This pin carries the swinging lever of a robot's end stop. It stands upright in an iron base and is loaded only when the turret overruns.

- The lever is 50 mm high with a 50 mm bore. It must swing 15 degrees either way by hand and must not lift off.
- The base offers a blind hole, 46 mm in diameter and 46 deep, with a 1 mm chamfer at its mouth. A 12 mm hole through its floor lets air out and a drift in.
- In a hit, finger and buffer push the lever the same way, with about 129 and 90 kN. Together they act some 33 mm above the base's face.
- Turning parts pass 45 mm from the pin's axis at the lever's height. Higher up, the turret's lifting ears pass over the pin, 40 mm above the lever. With the turret at zero they stand aside, and the whole pin can be drawn out upward.
- The pin must stay put without service, yet come out for repair.
- Yearly need: 200.

One turned piece does three jobs: a head to keep the lever down, a journal to turn on, and an end to press into the base. The journal is 49.8 mm, 0.2 under the lever's bore, and 50.2 mm long, so the head never clamps the lever. The head is 58 mm across and 6 thick.

The pressed end is ground to 46.04 mm, which gives 0.04 mm of interference. It stops 1 mm short of the hole's floor, so the shoulder seats first. Its tip tapers to start the press.

Bending at the base's face decides the material. 219 kN × 33 mm = 7.2 kN m, over a section modulus of 9,560 mm³, gives about 750 MPa at the surface. Heat-treated 42CrMo4 of this size yields near 650 MPa, so a hard hit may leave the pin slightly bent. It yields right through only at 46³ / 6 × 650 = 10.5 kN m, so it still holds, and is changed afterwards if bent.

The part in build123d (millimetres):

```python
"""Lever pin, drawn upside down: z = 0 is the underside of its head, and the pressed end points to +Z."""

from build123d import *

def turned(profile):
    """A solid of revolution about Z through (diameter, z) corners."""
    with BuildPart() as part:
        with BuildSketch(Plane.XZ):
            Polygon(*[(d / 2, z) for d, z in profile], align=None)
        revolve(axis=Axis.Z)
    return part.part.solid()


LEVER_Z = (150, 200)
LEVER_BORE, LEVER_PLAY, LEVER_PIN_HEAD, LEVER_PIN_SEAT, LEVER_PRESS = 50, 0.2, (58, 6), (46, 46), 0.04  # the pin's head and its seat in the base: diameter, length


def solid_of(profile):
    return turned([(0, profile[0][1]), *profile, (0, profile[-1][1])])


LEVER_HEIGHT = LEVER_Z[1] - LEVER_Z[0]
LEVER_PIN_PROFILE = [(LEVER_PIN_HEAD[0] - 2, -LEVER_PIN_HEAD[1]), (LEVER_PIN_HEAD[0], 1 - LEVER_PIN_HEAD[1]), (LEVER_PIN_HEAD[0], 0), (LEVER_BORE - LEVER_PLAY, 0),
                     *[(d, LEVER_HEIGHT + LEVER_PLAY + z) for d, z in ((LEVER_BORE - LEVER_PLAY, 0), (LEVER_PIN_SEAT[0] + LEVER_PRESS + 1.6, 0), (LEVER_PIN_SEAT[0] + LEVER_PRESS, 0.8),
                                                                       (LEVER_PIN_SEAT[0] + LEVER_PRESS, LEVER_PIN_SEAT[1] - 3), (LEVER_PIN_SEAT[0] - 1, LEVER_PIN_SEAT[1] - 1))]]

with BuildPart() as pin:
    add(solid_of(LEVER_PIN_PROFILE))

result = pin.part
```
